- Box for the DeviceNet electronics, beside a valve manifold's end block. 10,000 a year.
- Distances: outward from the block's face; up from the machine plate; front or rear of the box's middle.
- Block: flat, with M4 threads 40 rear, 16 and 38 up. The unit must come off without being opened.
- Board: 60 wide, 1.6 thick, underside 41 up, from 5 to 64.5 out, slid in from the outer end. Its M3 post, 6 long, is 26 out, 13 rear. Its front outer corner is cut away, beyond 42 out and 16 front, to clear the upper plug.
- A cable from the block is plugged in by hand under the board, 10 out, 2 front. It leaves the block 17.75 rear, 21 up.
- Front: two M12 x 1 plugs, 50 out, 17.5 and 42.5 up; M3 earth screw.
- Outer end: a plate at 65, held by two M4 x 60 screws from the block's side, 21.5 front and rear, 30 up.
- Both ends and under the lid: 1.3 mm foam, squeezed to 0.8.
- Top: a 1.2 mm lid over the address switches, 33 out.
- Dust, splashes, cable pulls.

Board, plugs, lid and two joints all have to line up, so I make the box in one piece, open at its outer end. It is die-cast in A380, and only the mouth, the screws' seats and the threads are machined.

The walls are 3.5 mm thick at the mouth and thicken inward with the core's draft. Grooves in both sides guide the board.

The wall toward the block has a raised pad, 0.8 high. It bears on the block metal to metal and so sets the foam's squeeze. A window in this wall, 38 wide at the bottom and 19.5 wide up to a height of 38, lets fingers reach the plug under the board.

The end plate's screw heads, 4 high, sink into 4.5 mm pockets in the same wall, so the box lies flat. The plate can therefore be opened only with the unit off. The unit itself hangs on a rear flange, whose two screws are reached from outside.

Ribs behind the earth screw and under the post keep their threads blind. The lid lies in a recess 1.2 deep, flush with the top; under its foam the recess is 2 deep.

The part in CadQuery (millimetres):

```python
"""Serial housing."""

from math import copysign, radians, tan
import cadquery as cq

STOCK = 0.5
SQUEEZED = 0.8
THREAD_PITCH = {2.5: 0.45, 3: 0.5, 4: 0.7, 5: 0.8, 6: 1, 12: 1}
BOARD_T = 1.6
SERIAL_L = 65
SERIAL_W = 66
SERIAL_H = 56
SERIAL_R = 4
SERIAL_WALL = 3.5
FLANGE_Y = 46.5
FLANGE_W = 6
FLANGE_Z = (9, 45)
SERIAL_SCREWS, END_SCREWS, END_WALL = [(40, 16), (40, 38)], [(-21.5, 30), (21.5, 30)], 4.5
HAND_WINDOW = [(-13, 8), (25, 8), (25, 24.5), (6.5, 24.5), (6.5, 38), (-13, 38)]                # to unplug the cable
PLUGS, EARTH = [(-50, 42.5), (-50, 17.5)], (-20, 17)
M3_THREAD = 5.8
LID_AT, LID_SIZE, LID_T, LID_SUNK, LID_SCREW = (-33, 2), (33, 48), 1.2, 2, (0, -16)
OPENING_Y = 5.5
OPENING = (26, 27)
MAIN_Z = 41
MAIN_W = 60
BOARD_POST, POST_L = (-26, 13), 6               # holds the board and earths it


def prism(plane, centre, w, h, depth, angle, r=0):
    """A rectangle drawn out along the plane's normal, narrowing by the draft angle."""
    outline = cq.Sketch().rect(w, h)
    if r:
        outline = outline.vertices().fillet(r)
    return cq.Workplane(plane, origin=centre).placeSketch(outline).extrude(depth, taper=angle)


def tapped(at, way, d, depth):
    """A blind thread, and its core hole two pitches deeper."""
    core, end = d - THREAD_PITCH[d], depth + 2 * THREAD_PITCH[d]
    hole = (
        cq.Workplane("XZ")
        .polyline([(0, 0), (d / 2, 0), (d / 2, depth), (core / 2, depth), (core / 2, end), (0, end + 0.3 * core)])
        .close()
        .revolve(360, (0, 0, 0), (0, 1, 0))
    )
    return hole.val().moved(cq.Plane(origin=at, normal=way).location)


half = SERIAL_W / 2
mouth = -SERIAL_L - STOCK
deep = SERIAL_L + STOCK - END_WALL
slope = tan(radians(0.6))

# outer block, with its underside and its flange side drafted
near, far = STOCK * slope, (SERIAL_L + STOCK - SQUEEZED) * slope
side = (
    cq.Workplane("XZ")
    .polyline([(-SERIAL_L, near), (-SQUEEZED, far), (-SQUEEZED, SERIAL_H), (-SERIAL_L, SERIAL_H)])
    .close()
    .extrude(half, both=True)
)
body = (
    cq.Workplane("XY")
    .polyline([(-SERIAL_L, -half), (-SQUEEZED, -half), (-SQUEEZED, half - far), (-SERIAL_L, half - near)])
    .close()
    .extrude(SERIAL_H)
    .intersect(side)
    .edges(">Z and (not |Y)")
    .fillet(SERIAL_R)
)
frame = 4.6 + 0.2
body = body.union(
    prism("YZ", (-SQUEEZED, 0, SERIAL_H / 2), SERIAL_W - 2 * frame, SERIAL_H - 2 * frame, SQUEEZED, 5, 1.5)
)

# cavity, leaving a rib above for the lid's screw
a, b = -half + SERIAL_WALL, SERIAL_WALL
c, d = half - SERIAL_WALL, SERIAL_H - SERIAL_WALL
y = LID_AT[1] + LID_SCREW[1]
cavity = (
    cq.Sketch()
    .face(cq.Wire.makePolygon(
        [(a, b), (c, b), (c, d), (y + 3, d), (y + 3, d - 5.5), (y - 3, d - 5.5), (y - 3, d), (a, d)],
        close=True,
    ))
    .vertices(">Y or <Y")
    .fillet(2)
    .reset()
    .vertices(cq.selectors.BoxSelector((y - 4, d - 6, -1), (y + 4, d - 5, 1)))
    .fillet(0.6)
    .reset()
)
body = body.cut(cq.Workplane("YZ", origin=(mouth, 0, 0)).placeSketch(cavity).extrude(deep, taper=1.2))

# ribs keep the screws' holes blind
body = body.union(prism("YZ", (-END_WALL, a + 2, EARTH[1]), 7, 7, EARTH[0], 1.2, 1))
body = body.union(prism("YZ", (-END_WALL, BOARD_POST[1], MAIN_Z - POST_L - 4), 9, 10, BOARD_POST[0], 1.2, 1))

# board's slots
body = body.cut(prism("YZ", (mouth, 0, MAIN_Z + BOARD_T / 2), MAIN_W + 1.4, BOARD_T + 1.2, deep, 0.5))

window = cq.Sketch().face(cq.Wire.makePolygon(HAND_WINDOW, close=True)).vertices().fillet(3).reset()
body = body.cut(cq.Workplane("YZ").placeSketch(window).extrude(-END_WALL, taper=3))

# flange, flat toward the block
flange_w, flange_h = FLANGE_W + STOCK, FLANGE_Z[1] - FLANGE_Z[0]
flange_l = FLANGE_Y - half + 1
body = body.union(
    prism("XZ", (-flange_w / 2, half - 1, sum(FLANGE_Z) / 2), flange_w, flange_h, -flange_l, 1)
)
body = body.union(
    cq.Workplane("XY", origin=(-1, half - 1, FLANGE_Z[0] + 1)).box(1, flange_l, flange_h - 2, centered=False)
)
body = body.cut(cq.Workplane("YZ").pushPoints(SERIAL_SCREWS).circle(5 / 2).extrude(-flange_w, taper=2))

for y, z in END_SCREWS:
    body = body.union(prism("YZ", (-END_WALL, y + copysign(1.5, y), z), 15, 10, -3.5, 3, 3))
    body = body.cut(cq.Workplane("YZ", origin=(0, y, z)).circle(8 / 2).extrude(-END_WALL, taper=3))
    body = body.cut(cq.Workplane("YZ", origin=(-END_WALL - 3.5, y, z)).circle(4.8 / 2).extrude(3.5, taper=3))

# lid's seat and opening
x, y = LID_AT
body = body.cut(prism("XY", (x, y, SERIAL_H), *LID_SIZE, -LID_T, 3, 2))
low, high = OPENING_Y - OPENING[1] / 2 - 3.1 - 0.4, LID_SIZE[1] / 2
body = body.cut(
    prism("XY", (x, y + (low + high) / 2, SERIAL_H), LID_SIZE[0], high - low, -LID_SUNK, 3, 2)       # the gasket's room
)
body = body.cut(prism("XY", (x, y + OPENING_Y, SERIAL_H - LID_SUNK), *OPENING, -4, 3, 2))

# earth's boss
body = body.union(cq.Workplane("XZ", origin=(EARTH[0], -half, EARTH[1])).circle(10 / 2).extrude(1, taper=10))

# machining
body = body.cut(cq.Workplane("XZ", origin=(0, -half, 0)).pushPoints(PLUGS).circle(12 / 2).extrude(-6))
body = body.cut(tapped((EARTH[0], -half - 1, EARTH[1]), (0, 1, 0), 3, M3_THREAD))
body = body.cut(
    tapped(
        (LID_AT[0] + LID_SCREW[0], LID_AT[1] + LID_SCREW[1], SERIAL_H - LID_T), (0, 0, -1), 3, M3_THREAD - LID_T
    )
)
body = body.cut(cq.Workplane("XY", origin=(*BOARD_POST, MAIN_Z - POST_L)).circle(10 / 2).extrude(2))
body = body.cut(tapped((*BOARD_POST, MAIN_Z - POST_L), (0, 0, -1), 3, M3_THREAD))
body = body.cut(cq.Workplane("YZ", origin=(-FLANGE_W, 0, 0)).pushPoints(SERIAL_SCREWS).circle(9 / 2).extrude(-1))

result = body
```
